A pool-floor robot has one such plate on each side. It closes the belt drive and carries the roller axles' ends. Datum: u along travel from the middle, v up from the floor, w outward from the plate's inner edge.
- Two 14 mm axles at u ±158, v 49 enter to w 10.5; M6 screws in 8 mm steel tubes hold them.
- Two M6 spacers end at w 0, u ±87, v 62, with 12 mm washers and steel tubes 8 x 4 mm.
- A bearing holder seats at w 2 on 4.2 mm tapping screws at u ±28, v 94. Its 25 mm cap reaches w 10 and must stay on.
- Bumpers seat at w 14; their 2.5 x 7 mm tongues enter at u ±126.5, v 54.6, tilted 10°.
- The cover above ends on an arc through u ±150, v 80.6 and u 0, v 147.4.
- Stay above v 12 and inside w 25.
- 100 N upward per axle; chlorine, sun.
- 4,000 a year.

The plate has to join axles, spacers and a bearing holder at different depths, and look finished from outside. An injection-moulded ASA shell does all of that in one piece and stands sun and pool water.

The wall is 3 mm, with ribs about 2 mm thick behind it along the axle line and across it. Each axle sits 10.5 mm deep in a boss about 20 mm across, where 100 N press with only 100 / (14 × 10.5) = 0.7 MPa. The screw holes are 8.1 mm, so the steel tubes pass through and take the clamping force. At the spacers a 4 mm floor matches the tubes' length, and 12.6 mm wells admit the washers.

A short rib ends at w 10.5, half a millimetre beyond the bearing cap, and keeps it from working off. The face is flat at w 14 for the bumpers and bulges 5 mm between them. The lower edge lies 17 mm above the floor, or 15 mm right under the axles, and the top follows the cover's arc with about half a millimetre of gap.

The holder's two screw holes, at u ±28, v 94, end at w 15.5, which leaves 3 mm of face over them. Run right through the plate, they would show as open 3 mm holes in the face. From the holder's seat at w 2 they are still 13.5 mm deep.

The part in CadQuery (millimetres):

```python
"""Outer plate."""

from math import cos, radians, sin, tan
import cadquery as cq

AXLE_Y, AXLE_Z = 158, 49
PULLEY_Z = 94
CORE_DRAFT = 0.6
CORNER_R, ROOT_R = 1.3, 0.8  # in hidden corners between walls, and at the roots of ribs
LIMITER_HOLE = 8.1
PILOT = {2.9: 2.3, 3.5: 2.8, 4.2: 3.3}
OUTER_X, OUTER_FACE, OUTER_BULGE, OUTER_WALL = 362, 376, 5, 3
OUTER_BOTTOM, OUTER_CROWN, OUTER_END_R = 17, 147, 34
LOW_SPACERS = [(-87, 62), (87, 62)]
HOLDER_PITCH, HOLDER_X, HOLDER_T = 56, 361, 3
BUMPER_TILT = 10
BUMPER_PEG = 32
AXLE_D = 14
AXLE_HALF = 372.5
LEAD_IN = 0.5


def slope(angle):
    return tan(radians(angle))


def polar(r, angle):
    return r * cos(radians(angle)), r * sin(radians(angle))


def lowest_end(edge):
    return min(edge.startPoint().z, edge.endPoint().z)


def post(d, start, end, at=(0, 0), draft=CORE_DRAFT):
    """A boss or core pin along z: d across at start, narrowing by the draft toward end."""
    plane = cq.Plane((*at, start), (1, 0, 0), (0, 0, 1 if end > start else -1))
    length = abs(end - start)
    if draft:
        solid = cq.Solid.makeCone(d / 2, d / 2 - length * slope(draft), length)
    else:
        solid = cq.Solid.makeCylinder(d / 2, length)
    return solid.moved(cq.Location(plane))


def pilot(screw, mouth, floor, at):
    """The core hole for a tapping screw, of its nominal size 5 mm in."""
    return post(PILOT[screw] + 0.1, mouth, floor, at)


def lead_in(d, mouth, way, at=(0, 0), size=LEAD_IN):
    """The chamfer at the mouth of a bore d across, which runs toward way along z."""
    return post(d + 2 * size, mouth, mouth + way * (size + 0.3), at, 45)


def block(w, h, start, end, at=(0, 0), draft=CORE_DRAFT, turn=0):
    """A pad, rib or pocket along z: w by h at start, narrowing by the draft toward end."""
    less = abs(end - start) * slope(draft)
    return (
        cq.Workplane("XY", origin=(*at, start))
        .transformed(rotate=(0, 0, turn))
        .rect(w, h)
        .workplane(offset=end - start)
        .rect(w - 2 * less, h - 2 * less)
        .loft(ruled=True)
        .val()
    )


def outer_outline(inset=0):
    shoulder, bottom = 80 - inset * 1.5, OUTER_BOTTOM + inset
    return (
        cq.Sketch()
        .arc((150, shoulder), (0, OUTER_CROWN - inset), (-150, shoulder))
        .segment((-150, bottom))
        .segment((150, bottom))
        .close()
        .assemble()
        .push([(-AXLE_Y, AXLE_Z), (AXLE_Y, AXLE_Z)])
        .circle(OUTER_END_R - inset)
        .reset()
        .clean()
    )


def outer_body(wall):
    """The outer plate's outside, or the room in it: a low arch whose face bulges between the bumpers."""
    face, low = OUTER_FACE - OUTER_X - wall, -int(bool(wall))
    body = (
        cq.Workplane("XY")
        .placeSketch(
            outer_outline(wall).moved(cq.Location(cq.Vector(0, 0, low))),
            outer_outline(wall + 0.6).moved(cq.Location(cq.Vector(0, 0, face + 8))),
        )
        .loft(ruled=True)
    )
    bulge = (
        cq.Workplane("XZ", origin=(0, 200, 0))
        .moveTo(-96, face)
        .threePointArc((0, face + OUTER_BULGE), (96, face))
        .lineTo(220, face)
        .lineTo(220, -20)
        .lineTo(-220, -20)
        .lineTo(-220, face)
        .close()
        .extrude(200)
    )
    body = body.intersect(bulge)
    if wall == OUTER_WALL:  # the hidden corner between face and rim
        body = (
            body.edges()
            .filter(
                lambda e: (lowest_end(e) > face - 0.1 and abs(e.startPoint().x - e.endPoint().x) > 0.1)
                or (e.positionAt(0.5).z > face - 0.1 and abs(e.positionAt(0.5).x) > AXLE_Y)
            )
            .fillet(wall / 2)
        )
    radius = (150 ** 2 + (OUTER_CROWN - 80) ** 2) / (2 * (OUTER_CROWN - 80))
    span, edge = 39 + wall / 2, face + wall - 2.5 - 1.41 * wall
    start = cq.Plane((0, OUTER_CROWN - radius, 0), (*polar(1, 90 - span), 0), (*polar(1, -span), 0))
    bevel = (
        cq.Workplane(start)
        .polyline([(radius + 1, edge - 1), (radius + 1, edge + 16), (radius - 16, edge + 16)])
        .close()
        .revolve(2 * span, (0, 0), (0, 1))
    )
    return body.cut(bevel)  # bevel along the arch


face = OUTER_FACE - OUTER_X
seat = face - 8

bosses = [
    post(20.5, face, 0, (-AXLE_Y, AXLE_Z)),
    post(18.5, face + 2, 0, LOW_SPACERS[0]),
    post(8.5, face + 6, HOLDER_X + HOLDER_T - OUTER_X, (-HOLDER_PITCH / 2, PULLEY_Z)),
]
bosses += [boss.mirror("YZ") for boss in bosses]
room = outer_body(OUTER_WALL).cut(cq.Workplane("XY").newObject(bosses))
room = (
    room.faces("%CONE")
    .filter(lambda f: f.BoundingBox().xlen < 25)
    .edges()
    .filter(lambda e: lowest_end(e) > seat)
    .fillet(CORNER_R)
)

ribs = [block(2 * OUTER_END_R, 2.2, face + 6, 2, (y, AXLE_Z), turn=turn) for y in (-AXLE_Y, AXLE_Y) for turn in (0, 90)]
ribs += [block(2 * (AXLE_Y - 8), 2.2, face + 6, seat, (0, AXLE_Z))]
ribs += [block(2.2, high, face + 6, seat, (side * y, high / 2)) for y, high in ((44, 155), (112, 98)) for side in (-1, 1)]
ribs += [block(24, 2.2, face + 6, HOLDER_X + HOLDER_T + 8.5 - OUTER_X, (0, PULLEY_Z))]  # keeps the bearing cap on
meeting = cq.Compound.makeCompound(ribs), room.shells().val()


def at_root(edge):
    if edge.positionAt(0.5).z <= seat + 0.5:
        return False
    point = cq.Vertex.makeVertex(*edge.positionAt(0.4).toTuple())
    return all(wall.distance(point) < 0.001 for wall in meeting)


room = room.cut(cq.Workplane("XY").newObject(ribs))
room = room.edges().filter(at_root).fillet(ROOT_R)  # rib roots

plate = outer_body(0).cut(room)
for y in (-AXLE_Y, AXLE_Y):
    plate = plate.cut(post(AXLE_D + 0.2, AXLE_HALF - OUTER_X, -1, (y, AXLE_Z), -CORE_DRAFT))
    plate = plate.cut(lead_in(AXLE_D + 0.4, 0, 1, (y, AXLE_Z), 1))
    plate = plate.cut(post(LIMITER_HOLE, 0, 20, (y, AXLE_Z), 0))
    tilt, (reach, rise) = -BUMPER_TILT * y / AXLE_Y, polar(BUMPER_PEG, BUMPER_TILT)
    plate = plate.cut(block(2.8, 7.3, face - 5, 20, (y - reach * y / AXLE_Y, AXLE_Z + rise), draft=0, turn=tilt))
for at in LOW_SPACERS:
    plate = plate.cut(post(12.6, 4, 25, at, -CORE_DRAFT))
    plate = plate.cut(post(LIMITER_HOLE, -1, 5, at, 0))
for y in (-HOLDER_PITCH / 2, HOLDER_PITCH / 2):
    plate = plate.cut(pilot(4.2, 1, face + 1.5, (y, PULLEY_Z)))  # blind, under 3 mm of the bulged face

result = plate
```
